Inside a combat robot, motor controllers ride on rubber so that blows don't reach them, and this panel carries two of them above the floor. Four rubber mounts, 20 in diameter and 20 high with M6 threads, stand at ±59 across and ±85 along from the panel's centre; each controller is 56 wide and 82 long, weighs 130 g, blows its cooling air out of both long sides, and has two 4 mm screws 68 apart along its middle. There is room for about 180 across and 250 along, the cables leave at the controllers' ends, and the year's robot takes two panels.

The load is small: two controllers of 130 g and the pull of their cables. What counts is a flat, stiff seat, so that the rubber flexes and not the panel. A 3 mm 6061 sheet gives that, and the laser cuts it complete, with no bends.

It measures 148 × 200, which leaves 15 mm from each mount's centre to the edges, so the 20 mm mounts are fully covered. Their holes are 6.6 for M6.

The controllers stand side by side at a pitch of 76. That leaves 20 between their long sides for the air to escape. Their screw holes are 4.5, for M4 with lock nuts underneath, where the mounts leave 20 of height. The pair sits 10 off the panel's centre lengthwise, which gives the cables more room at one end. Corners are rounded to 8.

The part in FreeCAD (millimetres):

```python
"""Controller panel."""

import FreeCAD as App
import Part
from FreeCAD import Vector

SIDES = (1, -1)
CLEAR = {3: 3.4, 4: 4.5, 5: 5.5, 6: 6.6, 8: 9}  # clearance holes, ISO 273
INNER = 3
PANEL_W = 148
PANEL_L = 200
PANEL_R = 8
MOUNT_PITCH = (118, 170)
CONTROLLER_PITCH = 76
CONTROLLER_Y = -10
CONTROLLER_SCREWS = 68


def grid(wide, high, about=(0, 0)):
    return [(about[0] + i * wide / 2, about[1] + j * high / 2) for i in SIDES for j in SIDES]


def pair(wide, about=(0, 0)):
    return [(about[0] + i * wide / 2, about[1]) for i in SIDES]


def holes(d, points):
    return [(x, y, d) for x, y in points]


def flat(wide, high, thick, drillings, corner):
    """A plate on z = 0, with round holes (x, y, d)."""
    plate = Part.makeBox(wide, high, thick, Vector(-wide / 2, -high / 2, 0))
    uprights = [e for e in plate.Edges if e.BoundBox.ZLength > thick / 2]
    plate = plate.makeFillet(corner, uprights)
    for x, y, d in drillings:
        plate = plate.cut(Part.makeCylinder(d / 2, thick + 2, Vector(x, y, -1)))
    return plate


CONTROLLERS = pair(CONTROLLER_PITCH, (0, CONTROLLER_Y))
CONTROLLER_FIXINGS = [(0, s * CONTROLLER_SCREWS / 2) for s in SIDES]

screws = [(x + dx, y + dy) for x, y in CONTROLLERS for dx, dy in CONTROLLER_FIXINGS]

result = flat(PANEL_W, PANEL_L, INNER, holes(CLEAR[6], grid(*MOUNT_PITCH)) + holes(CLEAR[4], screws), corner=PANEL_R)
Part.show(result)
```
